If a forklift's forks come down on a rack, the chains go slack and the mast keeps sinking past the carriage. Something at the mast's head must then catch the carriage before it leaves the rails. That is this part, one above each of the carriage's two side plates, 80 a year.

It goes on the front face of the mast's top tie, which is 28 mm deep and reaches from z = 2,805 to 2,850, the highest point allowed. The carriage's side plates lie at y = 162 to 187 from the mast's centre and start 4 mm ahead of the tie's face. Their tops, rounded to 10 mm at that corner, reach z = 2,815 in normal work. The rails' inner edges are at y = 190. The carriage's upper rollers run in them from y = 189 outward, and rise to z = 2,830 in normal work; the tie is cut back for them, so that its front face ends at y = 173. Reckon with 5 kN upward on each stop, shock included. The carriage is put in and taken out through the top of the mast.

Since the carriage passes through the top, the stop must come off, so it is a block held by two screws. I saw it from S355 bar, 40 x 72 x 25 mm, and drill it.

Its underside is at z = 2,825, 10 mm above the carriage's normal end, and its top is level with the mast. It stands 40 mm forward, so 36 mm lies over the side plate, 26 mm of it over the flat past the rounded corner. Its outer end at y = 186 covers 24 of the plate's 25 mm and stays 4 mm off the rail and 3 mm off the roller.

Two 11 mm holes, 30 mm apart, take M10 screws into the tie. The outer one, at y = 165, leaves 3 mm of the tie's face beside its thread. The 5 kN acts at the middle of that flat, 27 mm ahead of the tie, and pries about the block's edge, 12.5 mm from the screws: 5 x 27 / 12.5 = 10.8 kN, or 5.4 kN a screw. The side plate also pushes 24 mm beside the screws' middle, so the outer one takes 5 / 2 + 5 x 24 / 30 = 6.5 kN across. An M10 carries both.

The model, in CadQuery:

```python
"""Carriage stop. Keeps the carriage in the mast if the forks land on a rack and the chains go slack.
Drawn with y = 0 at its own middle, which stands 150 to either side of the mast's centre; the tie's face is at x = 1368."""

import cadquery as cq

MAST_X = 1340
MAST_TOP = 2850
NECK = 28  # the depth of the inner mast's ties
CARRIAGE_ROLLERS = (580, 1090)
FREE_STROKE = 1040
FREE_OUT = 195
CARRIAGE_TOP = CARRIAGE_ROLLERS[1] + 35
OVERRUN = (6, 10)
CARRIAGE_STOP_Z = CARRIAGE_TOP + 2 * (FREE_STROKE - FREE_OUT) + OVERRUN[1]
CLEAR = {3: 3.4, 4: 4.5, 5: 5.5, 6: 6.6, 8: 9, 10: 11, 12: 13.5, 16: 17.5, 20: 22}

CARRIAGE_STOP, CARRIAGE_STOP_PITCH = (40, 72), 30  # depth, width

result = (
    cq.Workplane("YZ", origin=(MAST_X + NECK, 0, (CARRIAGE_STOP_Z + MAST_TOP) / 2))
    .rect(CARRIAGE_STOP[1], MAST_TOP - CARRIAGE_STOP_Z)
    .pushPoints([(-CARRIAGE_STOP_PITCH / 2, 0), (CARRIAGE_STOP_PITCH / 2, 0)])
    .circle(CLEAR[10] / 2)
    .extrude(CARRIAGE_STOP[0])
)
```
